One folding blade for a two-bladed drone propeller, 533 mm across, that turns anticlockwise seen from above. Distances are from the rotor axis.

The blade pivots on an 8 mm shoulder bolt 22 mm out, parallel to the rotor axis. Hub and clamp plate leave 6.6 mm between them, shared with a 1 mm thrust washer and a spring of about 0.5 mm, both 14 mm across. It swings over 110 degrees either way for folding, and spinning pulls it straight.

Hover is near 3,000 rpm at 9 N a blade. The limit is 4,500 rpm and 20 N. The blade should advance 10 inches a turn over its outer half. It flies in rain. Each aircraft takes four, so 80,000 a year, and they must be alike enough to pair by weight.

Weight matters twice in a blade: it loads its own root, and it has to match its partner. PA6-GF30, injection moulded, repeats well at 80,000 a year. The parting follows the camber line, and from 66 mm outward the edges are 0.9 mm thick.

The eye is 5 mm thick, which fills the gap beside washer and spring, with an 8.2 mm bore. From it runs a nearly full bar, 14 mm wide and 4.6 thick.

Summed over its sections, the blade pulls with about 700 N at 4,500 rpm. On the 44 mm² beside the eye's bore that is 16 MPa; the bar's 62 mm² sees 11, with the bending from lift on top. The outer blade rises, 8.5 mm by the tip, so that the spin pull works against that bending. It is still the larger load: 20 N at three quarters of the radius, 200 mm, bends the start of the bar with 20 × 174 = 3.5 N m, and the spin pull takes back about 1.2. The 2.3 N m left put about 50 MPa on the bar, so it carries some 60 in all, against about 110 that PA6-GF30 holds when damp.

The chord grows to 52 mm at 86 mm radius and shrinks to 8 at the tip. Pitch falls from 22 degrees to 8.6. From 140 mm outward that gives the 10 inch advance: 2π × 200 × tan 11.4° = 253 mm.

The model, in FreeCAD:

```python
"""Blade CCW. The origin is on the bolt's axis, 22 mm out from the rotor's, halfway up the eye; x runs outward and z up."""

import FreeCAD as App
import Part
from FreeCAD import Vector
from math import cos, radians, sin

BOLT_D = 8
PIVOT_R = 22
PROP_D = 533
EYE_T = 5
SHANK = [(26, 14, 0, 4.6, 0, 4.2), (36, 18, 3, 4.8, 0.1, 3.2), (49, 31, 13, 5, 0, 1.4)]
AEROFOIL = [(66, 48, 21, 4.4, -1), (86, 52, 22, 3.8, -0.8), (111, 48, 19, 3.4, 0), (140, 42, 16, 3, 1), (170, 36, 13.4, 2.6, 2.3),
            (200, 30, 11.4, 2.2, 3.8), (228, 24, 10, 1.8, 5.4), (250, 18, 9.2, 1.5, 7), (PROP_D / 2, 8, 8.6, 1.1, 8.5)]
BLADE_LAND = 0.9
BLADE = SHANK + [(*section, BLADE_LAND) for section in AEROFOIL]


def polar(r, angle):
    return r * cos(radians(angle)), r * sin(radians(angle))


def profile(corners):
    """The half section (radius, z) of a round piece."""
    points = [Vector(r, 0, z) for r, z in corners]
    return Part.Face(Part.makePolygon(points + points[:1]))


def blade_line(section, hand, face):
    """Points from the leading to the trailing edge: face 1 is the upper side, -1 the lower, 0 the camber line."""
    r, chord, pitch, thick, rise, land = section
    camber = 0.04 * chord * min(pitch / 9, 1)
    shape = [(0, 0), (0.04, 0.48), (0.14, 0.85), (0.32, 1), (0.55, 0.82), (0.8, 0.42), (1, 0)]
    points = []
    for s, t in shape:
        ahead = (0.5 - 0.14 * min(pitch / 9, 1) - s) * chord
        y, z = polar(ahead, pitch)
        points.append(Vector(r - PIVOT_R, hand * y, rise + z + camber * 4 * s * (1 - s) + face * (land + (thick - land) * t) / 2))
    return points


def blade_curve(points):
    curve = Part.BSplineCurve()
    curve.interpolate(Points=points, Parameters=[0, 0.09, 0.21, 0.39, 0.6, 0.82, 1])
    return curve.toShape()


def blade(hand):
    sections = []
    for section in BLADE:
        upper, lower = blade_line(section, hand, 1), blade_line(section, hand, -1)
        sections.append(Part.Wire([
            blade_curve(upper),
            Part.LineSegment(upper[-1], lower[-1]).toShape(),
            blade_curve(lower),
            Part.LineSegment(lower[0], upper[0]).toShape(),
        ]))
    part = Part.makeLoft(sections, True, False, False, 8)
    eye = profile([(0, -EYE_T / 2), (8.4, -EYE_T / 2), (8.5, 0), (8.4, EYE_T / 2), (0, EYE_T / 2)])
    part = part.fuse(eye.revolve(Vector(0, 0, 0), Vector(0, 0, 1), 360)).removeSplitter()
    hole = Part.makeCylinder(BOLT_D / 2 + 0.1, 2 * EYE_T, Vector(0, 0, -EYE_T))
    return part.cut(hole).removeSplitter()


result = blade(1)
Part.show(result)
```
